- A removable cover for one bay of a spray tunnel. One person takes it off daily without tools, so it may weigh at most 10 kg with its grips.
- Datum: z 0 on the sill, depth 0 at the outer face of the wall below.
- Bays follow each other at 1,085 mm pitch, with a cover in each. The roof is at z 460.
- The sill is 36 mm deep and ends in a lip 15 mm down.
- Behind each gap between two covers stands a fixed splash strip, 50 mm wide, at depth 50. Its foot runs out to the wall at z -25, under the covers.
- A fixed strip above, 1,077 mm long and centred on each bay, runs at depth 41.5 to 43 with its top at z 457. Behind it is a slot 3 mm wide and 22 mm deep.
- Two bow grips are used, each with M8 screws 120 mm apart.
- A magnet of 22 mm diameter is glued inside, on the centre line at z 390.
- Hot alkaline spray strikes the inside; water must run back in.
- 320 a year.

The cover has to hang safely, come off with one lift and stay light. I make it a shallow tray of 1.5 mm stainless 304, laser-cut, folded and welded at the corners: 1,082 × 460 mm, 45 mm deep. That leaves 3 mm between neighbours. The sheet area of about 0.67 m² weighs 7.9 kg.

The top flange ends in a lip 20 mm long, which drops into the slot behind the fixed strip. It overlaps the strip by 17 mm, so that much lift frees it. The tray's weight stands on the sill, not on the strip.

The bottom flange has a lip turned 15 mm down, 1.5 mm behind the sill. It keeps the foot from swinging out and leads water inside. It comes free before the upper lip does.

Four 9 mm holes take the grips, upright and 600 mm apart, just above mid-height, so that the tray hangs level in both hands. The face is otherwise plain, which gives the magnet a flat seat.

The part in build123d (millimetres):

```python
"""Door, about the middle of its outer face: x runs along the tunnel, y up (the sill is at y = -230) and z inward.
The upper lip hangs behind the fixed strip, the lower one inside the sill."""

from build123d import *

CORNERS = [(1, -1), (1, 1), (-1, 1), (-1, -1)]
T = 1.5  # skin sheet; every fold has an inside radius of one thickness
CORNER_GAP = 0.2  # between the flanges of a tray, before welding
CLEAR = {5: 5.5, 6: 6.6, 8: 9, 10: 11, 16: 17.5}  # ISO 273 clearance holes
TABLE_Z = 1000
SILL_LIP = 15
DOOR_PITCH = 1085
ROOF_Z = 1460
DOOR_H, DOOR_DEPTH, DOOR_GAP = ROOF_Z - TABLE_Z, 45, 3
DOOR_HOOK = 20
HANDLE_PITCH = 120
DOOR_HANDLE_Y, DOOR_HANDLE_Z = 300, 236


def across(y=0):
    """The plane at y, with x and z as its own axes; it looks toward -y."""
    return Plane.XZ.offset(-y)


def along(x=0):
    """The plane at x, with y and z as its own axes."""
    return Plane.YZ.offset(x)


def level(z=0):
    return Plane.XY.offset(z)


def slab(x0, x1, y0, y1, z0, z1, mode=Mode.ADD):
    with Locations(((x0 + x1) / 2, (y0 + y1) / 2, (z0 + z1) / 2)):
        Box(abs(x1 - x0), abs(y1 - y0), abs(z1 - z0), mode=mode)


def boss(plane, d, length, at=((0, 0),), bore=0, mode=Mode.ADD):
    with BuildSketch(plane) as s:
        with Locations(*at):
            Circle(d / 2)
            if bore:
                Circle(bore / 2, mode=Mode.SUBTRACT)
    extrude(s.sketch, amount=length, dir=plane.z_dir, mode=mode)


def drill(plane, d, depth, at=((0, 0),)):
    boss(plane, d, depth, at, mode=Mode.SUBTRACT)


def folded(plane, line, length, t=T, radii=()):
    """Folded sheet: line follows one face, and the metal lies to its left."""
    face = [Vector(p) for p in line]
    ways = [(b - a).normalized() for a, b in zip(face, face[1:])]
    lefts = [Vector(-w.Y, w.X) for w in ways]
    back = [p + (a + b) * (t / (1 + a.dot(b))) for p, a, b in zip(face, lefts[:1] + lefts, lefts + lefts[-1:])]
    with BuildSketch(plane) as s:
        Polygon(*face, *back[::-1], align=None)
        for k, radius in enumerate(radii or [t] * (len(line) - 2), 1):
            outer, inner = (face[k], back[k]) if ways[k - 1].cross(ways[k]).Z > 0 else (back[k], face[k])
            fillet(s.vertices().sort_by_distance(inner)[0], radius)
            fillet(s.vertices().sort_by_distance(outer)[0], radius + t)
    extrude(s.sketch, amount=length, dir=plane.z_dir)


def tray(w, h, depth, lips=(0, 0)):
    """A sheet tray on z = 0 with four flanges and relieved, welded corners. The lips at -y and +y turn inward (outward, and lower, if negative)."""
    a, b = w / 2, h / 2

    def top(lip):
        return depth - 5 * T if lip < 0 else depth

    def flange(s, half, lip):
        return [(s * half, 0), (s * half, top(lip))] + ([(s * (half - lip), top(lip))] if lip else [])

    folded(along(2 * T - a), flange(-1, b, lips[0])[::-1] + flange(1, b, lips[1]), w - 4 * T)
    folded(across(b - 2 * T), [(-a, depth), (-a, 0), (a, 0), (a, depth)], h - 4 * T)
    for s, lip in zip((-1, 1), lips):
        slab(-a, a, s * (b - T), s * b, 3 * T, top(lip) - 3 * T if lip else depth)
        slab(s * (a - T), s * a, T + CORNER_GAP - b, b - T - CORNER_GAP, 3 * T, depth)


def square(a, b=None):
    return [(i * a, j * (a if b is None else b)) for i, j in CORNERS]


with BuildPart() as p:
    tray(DOOR_PITCH - DOOR_GAP, DOOR_H, DOOR_DEPTH, lips=(-SILL_LIP, DOOR_HOOK))
    drill(level(), CLEAR[8], T, [(x, DOOR_HANDLE_Z - DOOR_H / 2 + y) for x, y in square(DOOR_HANDLE_Y, HANDLE_PITCH / 2)])

result = p.part
```
